- The load-bearing deck of a floor panel that passes cooled air upward in a computer room.
- Datum: panel centre. The panel drops into a 600 mm square grid between closed panels.
- Beneath: five steel joists running front to back, 25 mm wide, at 91 mm pitch about the centre. A frame of 20 mm wide tubes surrounds them, with inner faces 266 mm from the centre on all sides. Tube walls are 1.8 mm. Four 40 mm square feet stand under the corners.
- On top: a thin bonded walking face.
- Load: 3 kN on a 25 mm square anywhere with at most 0.5 mm of set, and 6 kN without collapse.
- Air: at least 1,500 m³/h at about 25 Pa, to carry off a rack's 6 kW at a 12 K rise. Nothing 20 mm across may fall through. Castors roll mostly along the grid.
- 3,000 a year. The pattern of openings may change between orders.

The openings belong in the six bays between supports, so there are six columns at 91 mm. Slots of 88 x 15 mm stop a 20 mm object. At 42 mm pitch, with a short slot at each column end, they open about 974 cm², enough for 1,470 m³/h at 25 Pa and for the full 1,500 at 26 Pa. Set at 47 degrees, they are crossed at an angle by castors that roll along the grid. The solid strips left over the joists are 26.2 mm wide.

One 13.6 mm web can take the whole 3 kN. Over 73 mm that is 27 N·m. In S355 steel, 5 mm thick, the web's plastic moment is 30 N·m; at 4 mm it would be 19. Yield starts at about 20 N·m, so set and the 6 kN case must be tested on a web. At 6 kN the moment is 55 N·m, which bending alone cannot carry: the web has to sag by some 4.5 mm and hold as a tie, at its yield pull of 24 kN. Test this before the first order is cut.

Laser cutting lets the pattern change without a die. The short slots get 2.5 mm corners, where sharp ones would crack. The outline is 599.6 mm square, leaving play for cutting tolerance and paint, with 2 mm corners for the fitter's hands.

CAD program (CadQuery, mm):

```python
"""Top sheet. Steel deck, and the top flange of every tube."""

import cadquery as cq

MODULE = 600
PANEL = MODULE - 0.4  # play to the neighbours, for cutting tolerance and paint
CORNER_R = 2  # for the fitter's hands
SHEET_T = 5
COLUMNS, COLUMN_PITCH = 6, 91
ROWS, ROW_PITCH = 12, 42  # full slots; one more at each end is cut short by the border
SLOT_L, SLOT_W, SLOT_ANGLE = 88, 15, -47
FIELD = 532  # border to border, and the inside of the frame
SHORT_SLOT_R = SHEET_T / 2  # corners of the short slots, where a sharp one would crack


slots = (
    cq.Workplane("XY")
    .rarray(COLUMN_PITCH, ROW_PITCH, COLUMNS, ROWS + 2)
    .slot2D(SLOT_L, SLOT_W, SLOT_ANGLE)
    .extrude(SHEET_T)
    .intersect(
        cq.Workplane("XY").box(PANEL, FIELD, SHEET_T, centered=(True, True, False))
    )
    .edges("|Z")
    .edges(">Y or <Y")
    .fillet(SHORT_SLOT_R)
)

sheet = (
    cq.Workplane("XY")
    .box(PANEL, PANEL, SHEET_T, centered=(True, True, False))
    .edges("|Z")
    .fillet(CORNER_R)
    .cut(slots)
)

result = sheet
```
